- A rubber flap hangs in front of a mower's blade to stop stones. This part presses its upper edge against the deck's front wall.
- Datum: the middle bolt.
- Flap: 4 mm thick and 550 mm wide, with its top edge 14 mm above the bolts. Slits from below end 14 mm under the bolts.
- Bolts: eleven M6 in a row, 50 mm apart.
- Wall: 3 mm steel.
- The flap drags through tall grass all day and is knocked back by stumps. It must not tear out at its holes.
- Worn flaps are changed by dealers.
- 600 a year.

Rubber under single washers tears at its holes, so the pull has to be spread along the whole edge.

The strip is 28 mm high, exactly the uncut band of the flap. If it reached lower, it would lie over the slits and stiffen the segments; narrower, it would leave uncut rubber free to work at the bolts.

At 540 mm it stops 5 mm short of the flap at each end, so rubber, not a steel corner, meets whatever brushes past. The end holes still have nearly 17 mm of steel beyond them. All corners have a 3 mm radius.

With bolts only 50 mm apart, 2 mm of DC01 bridges from one to the next. The eleven holes are 6.6 mm, the usual clearance for M6, which forgives small errors of pitch between strip and wall; a new flap's rubber stretches to suit the bolts. The strip is laser-cut flat and powder coated.

The model, in build123d:

```python
"""Flap strip."""

from build123d import *

CLEAR = {3: 3.4, 4: 4.5, 5: 5.5, 6: 6.6, 8: 9, 10: 11, 12: 12.5}
FLAP_W = 550
FLAP_BOLTS = 11
FLAP_PITCH = 50
STRIP_H = 28
STRIP_T = 2
FLAP_BOLT_Y = [(k - (FLAP_BOLTS - 1) / 2) * FLAP_PITCH for k in range(FLAP_BOLTS)]

with BuildPart() as strip:
    with BuildSketch():
        RectangleRounded(FLAP_W - 10, STRIP_H, 3)
        with Locations(*[(v, 0) for v in FLAP_BOLT_Y]):
            Circle(CLEAR[6] / 2, mode=Mode.SUBTRACT)
    extrude(amount=STRIP_T)

result = strip.part
```
